We need the back of a round camera housing that also cools the electronics. Sizes in mm from the ball's centre.

1. A video processor, 15 × 15, faces backwards on the ball's axis at 41.4 and gives off most of 3 W. A soft heat pad, 14 × 14 × 2, goes on it.
2. Other parts inside reach radius 51.
3. The yoke outside has an inner radius of 58.7. Side rings begin at 40.5 and are recessed to 42.8 round a 36.4 boss, on which the ball pitches. Round the boss that recess is free out to radius 22.5, where the yoke's tongues begin.
4. The front half meets it at the centre plane, with a lip of outer radius 56.65, 1.5 long.
5. Four frame ears, 3 thick, lie behind that plane at 35.8 sideways and 39.8 up and down. They must be clamped hard against the front half, whose M2 threads lie in line.
6. Sun, rain and a 100 N knock.
7. 300 a year.

Heat has to leave through the wall, so the shell is aluminium: 6061-T6, turned to a dome of radius 57.5 mm, then milled and painted white.

An 18 mm boss inside ends at 43, which leaves 1.6 mm for the 2 mm pad and squeezes it by a fifth. Outside, twenty sawn grooves 1.5 mm wide at 3.7 mm pitch are about 1.2 mm deep near the middle and add 2 × 1.2 / 3.7 = 65 % of surface there. The wall is 2.2 mm, so at least 1 mm stays under them.

The rim stands 0.1 mm back from the centre plane. The screws therefore always clamp the ears, in their 3 mm recess, and sealant fills the seam. A rebate takes the front half's lip.

M2 screws enter from behind through 5.2 mm pockets that end 13.3 mm from the joint and run out through the surface, which avoids thin edges. Their holes lead on into the ears' recess and would let rain in, so a little of the seam's sealant goes under each screw's head. The screws are tightened while it is wet: it squeezes out thin, and the ears are still clamped hard. Collars on the side flats reach to 42.3 and keep rain out.

The model, in CadQuery:

```python
"""Rear shell. It stands on its joint: from the ball's centre +Z points backwards along the roll axis, X sideways and +Y down."""

from math import atan2, cos, degrees, hypot, radians, sin, sqrt
import cadquery as cq

BALL_R = 57.5
BALL_FLAT = 40
PITCH_FACE = 25.3
CLEAR = {1.6: 1.8, 2: 2.2, 2.5: 2.7}
PLAY = 0.05
CARRIER_D = 36.4
CARRIER_TOP = 17.5
BLEND = 3.2
RING_WEB = PITCH_FACE + CARRIER_TOP
FRONT_IN = 55.9
REAR_IN = 55.3
INNER_BLEND = 4
SIDE_IN, COLLAR_BORE, COLLAR_D, COLLAR_END = 38.8, CARRIER_D + 1.2, 40, RING_WEB - 0.5
LAP_R = 56.65
LAP_H = 1.5
LAP_GAP = 0.2
LUG_X = 32
LUG_Z = 35.9
LUG_R = 2.5
SHELL_SCREW, SHELL_HEAD, SHELL_BORE, SEAM = (35.8, 39.8), 13.3, 5.2, 0.1
GROOVE_W, GROOVE_PITCH, GROOVE_ROOT, GROOVE_SAW = 1.5, 3.7, 56.3, 50
GROOVE_ARCS = [74] * 8 + [36] * 2            # degrees above and below the roll axis, from the middle out
SINK_D = 18
SINK_Y = 43
SINK_R = 1
EAR_T = 3


def corners(width, length):
    return [(i * width / 2, j * length / 2) for i in (-1, 1) for j in (-1, 1)]


def shell_screws():
    return corners(2 * SHELL_SCREW[0], 2 * SHELL_SCREW[1])


def above(joint):
    """All the space behind the joint."""
    return cq.Workplane(origin=(0, 0, joint)).box(3 * BALL_R, 3 * BALL_R, 2 * BALL_R, centered=(True, True, False))


def corner_blocks(x, y, radius):
    """Four blocks that reach out from the corners (x, y)."""
    return (
        cq.Workplane()
        .rarray(2 * x + 30, 2 * y + 30, 2, 2)
        .box(30, 30, 2 * BALL_R)
        .edges("|Z")
        .fillet(radius)
    )


def is_crease(edge):
    """The room's sharp edges lie on its side walls and corner blocks, above the joint."""
    x, _, z = edge.positionAt(0.5).toTuple()
    block_rounding = edge.geomType() == "LINE" and abs(x) < SIDE_IN - 0.1
    return abs(x) > LUG_X - 0.1 and z > 0.1 - LAP_H and not block_rounding


def between_walls(radius, height):
    """A round room that ends at the ball's side walls."""
    return (
        cq.Workplane()
        .circle(radius)
        .extrude(height)
        .intersect(cq.Workplane().box(2 * SIDE_IN, 2 * BALL_R, 2 * BALL_R))
        .edges("|Z")
        .fillet(BLEND)
    )


def side_collars(joint):
    """Each side wall has a collar that reaches into its ring: water that enters the gap runs round it and out below"""
    return (
        cq.Workplane("YZ", origin=(-COLLAR_END, 0, 0))
        .circle(COLLAR_D / 2)
        .extrude(2 * COLLAR_END)
        .cut(cq.Workplane().box(2 * SIDE_IN, 2 * BALL_R, 2 * BALL_R))
        .intersect(above(joint))
    )


def collar_bores():
    bore = (
        cq.Workplane("YZ", origin=(SIDE_IN - 1, 0, 0))
        .circle(COLLAR_BORE / 2)
        .extrude(COLLAR_END - SIDE_IN + 1)
    )
    return bore.mirror("YZ", union=True)


def rear_room_section():
    """With a boss in the middle that takes the video module's heat."""
    sink = SINK_D / 2
    blend_x = sink + INNER_BLEND
    blend_z = sqrt((REAR_IN - INNER_BLEND) ** 2 - blend_x**2)
    reach = REAR_IN / (REAR_IN - INNER_BLEND)
    return (
        cq.Workplane("XZ")
        .moveTo(0, -LAP_H)
        .lineTo(sqrt(REAR_IN**2 - LAP_H**2), -LAP_H)
        .threePointArc((REAR_IN * sqrt(0.5), REAR_IN * sqrt(0.5)), (reach * blend_x, reach * blend_z))
        .tangentArcPoint((sink, blend_z), relative=False)
        .lineTo(sink, SINK_Y + SINK_R)
        .tangentArcPoint((sink - SINK_R, SINK_Y), relative=False)
        .lineTo(0, SINK_Y)
        .close()
    )


def grooves():
    """Each cooling groove: the x of its middle, the radius of its floor, its half angle."""
    return [(side * (k + 0.5) * GROOVE_PITCH, sqrt(GROOVE_ROOT**2 - ((k + 0.5) * GROOVE_PITCH - GROOVE_W / 2) ** 2), arc)
            for side in (-1, 1) for k, arc in enumerate(GROOVE_ARCS)]


def groove_cut(x, floor, arc):
    """The path of a round saw that swings about the ball's centre."""
    s, c = sin(radians(arc)), cos(radians(arc))
    saw = GROOVE_SAW / 2
    middle, outer = floor + saw, floor + GROOVE_SAW
    tip_y, tip_z = middle * s + saw * c, middle * c - saw * s
    return (
        cq.Workplane("YZ", origin=(x - GROOVE_W / 2, 0, 0))
        .moveTo(-floor * s, floor * c)
        .threePointArc((0, floor), (floor * s, floor * c))
        .threePointArc((tip_y, tip_z), (outer * s, outer * c))
        .threePointArc((0, outer), (-outer * s, outer * c))
        .threePointArc((-tip_y, tip_z), (-floor * s, floor * c))
        .close()
        .extrude(GROOVE_W)
    )


def screw_pocket(x, y):
    # open at its rim, to leave no feather edge
    return (
        cq.Workplane(origin=(1.1 * x, 1.1 * y, SHELL_HEAD))
        .slot2D(0.2 * hypot(x, y) + SHELL_BORE, SHELL_BORE, degrees(atan2(y, x)))
        .extrude(BALL_R)
    )


def rear_room():
    """Its sharp edges are rounded as the ball mill leaves them."""
    return (
        rear_room_section()
        .revolve(360, (0, 0), (0, 1))
        .intersect(cq.Workplane().box(2 * SIDE_IN, 3 * BALL_R, 3 * BALL_R))
        .cut(corner_blocks(LUG_X, LUG_Z, LUG_R))
        .edges()
        .filter(is_crease)
        .fillet(INNER_BLEND)
    )


shell = (
    cq.Workplane()
    .sphere(BALL_R)
    .intersect(
        # sealant fills this gap, so the screws always clamp the frame's ears
        cq.Workplane(origin=(0, 0, SEAM))
        .box(2 * BALL_FLAT, 3 * BALL_R, 2 * BALL_R, centered=(True, True, False))
    )
    .cut(rear_room())
    .union(side_collars(SEAM))
    .cut(collar_bores())
    .cut(between_walls(LAP_R + PLAY, LAP_H + LAP_GAP))      # the lap
    .cut(between_walls(FRONT_IN, EAR_T))
)

for x, y in shell_screws():
    shell = shell.cut(screw_pocket(x, y))

# sealant under the screws' heads keeps rain out of these
shell = shell.cut(cq.Workplane().pushPoints(shell_screws()).circle(CLEAR[2] / 2).extrude(SHELL_HEAD))

for x, floor, arc in grooves():
    shell = shell.cut(groove_cut(x, floor, arc))

result = shell
```
